Each arm of a drone plugs into a metal sleeve inside a hollow, tapering socket of the 1 mm aluminium body. This part holds the sleeve's inner end in the socket. Datum: the sleeve's inner end face, on the arm's axis.

- Socket inside at the datum: an oval 61.3 wide and 49.2 high, growing inboard by 0.24 and 0.12 per mm.
- It can only be put in from inside the body, moving outward.
- Sleeve end: 38.4 across, with two M3 threads at radius 15, at 45 and 225 degrees clockwise from vertical, looking outward.
- Must pass: a connector body of 17.6 with its wires; a 5 mm key pin at radius 13, above the axis on some arms and below on others; two M2.5 screw tips 13 to the left and right.
- Load: 640 N down at full thrust.
- 1,200 a year.

The load lies in the plane of the part, so a flat plate does the job: 3 mm 6061-T6, laser-cut, then drilled and countersunk.

Its outline is an oval of 61.1 x 49.0, which leaves 0.1 for adhesive at the outer face. The socket widens inboard, so the plate slides outward freely to its place. Over its width the edge bears on 61 x 3 = 183 mm², and 640 N gives 3.5 MPa in the bond.

A 20 mm hole passes the connector. A slot 6 wide runs through it to both sides of the axis, so one plate suits either position of the key pin. A cross slot 4 wide clears the screw tips. Two 3.4 mm holes take M3 screws into the sleeve, countersunk on the inboard side so that no head stands in the way of the wires.

CAD program (build123d, mm):

```python
"""Bulkhead. Z runs outward along the arm's axis from the plate's inboard face, so the datum lies at Z = 3; X points down."""

from math import cos, radians, sin
from build123d import *

BOND = 0.1  # adhesive gap
WALL = 1
NOSE_R = 23.25
SOCKET_ROWS = [(160, 47, 33.5), (305, 29.5, 24.5), (323, NOSE_R, NOSE_R)]  # station, half width, half height
FIT_L = 60
MOUTH = 359
WEB = 4
PLUG_GAP = 8
BULKHEAD_T = 3
BULKHEAD_SCREW_R = 15
SLEEVE_L = WEB + PLUG_GAP + FIT_L
SLEEVE_STATION = MOUTH - SLEEVE_L
INSERT_D = 18
INSERT_SCREW_Y = 13
KEY_D = 5
KEY_R = 13
CUT = Mode.SUBTRACT


def polar(radius, angles):
    return [(radius * cos(radians(a)), radius * sin(radians(a))) for a in angles]


BULKHEAD_HOLES = polar(BULKHEAD_SCREW_R, (45, 225))
FLIP = Rot(180, 0, 0)


def socket_oval(station):
    """Half width and half height of an arm socket's outside."""
    (s0, a0, b0), (s1, a1, b1) = SOCKET_ROWS[:2]
    t = (station - s0) / (s1 - s0)
    return a0 + (a1 - a0) * t, b0 + (b1 - b0) * t


wide, high = (half - WALL - BOND for half in socket_oval(SLEEVE_STATION))
with BuildPart() as bulkhead:
    with BuildSketch():
        Ellipse(high, wide)
        Circle(INSERT_D / 2 + 1, mode=CUT)
        SlotCenterToCenter(2 * KEY_R, KEY_D + 1, mode=CUT)
        SlotCenterToCenter(2 * INSERT_SCREW_Y, 4, rotation=90, mode=CUT)  # room for the key and the connector screws' tips
    extrude(amount=BULKHEAD_T)
    with Locations([Pos(x, y, 0) * FLIP for x, y in BULKHEAD_HOLES]):
        CounterSinkHole(1.7, 3.4, counter_sink_angle=90)

result = bulkhead.part
```
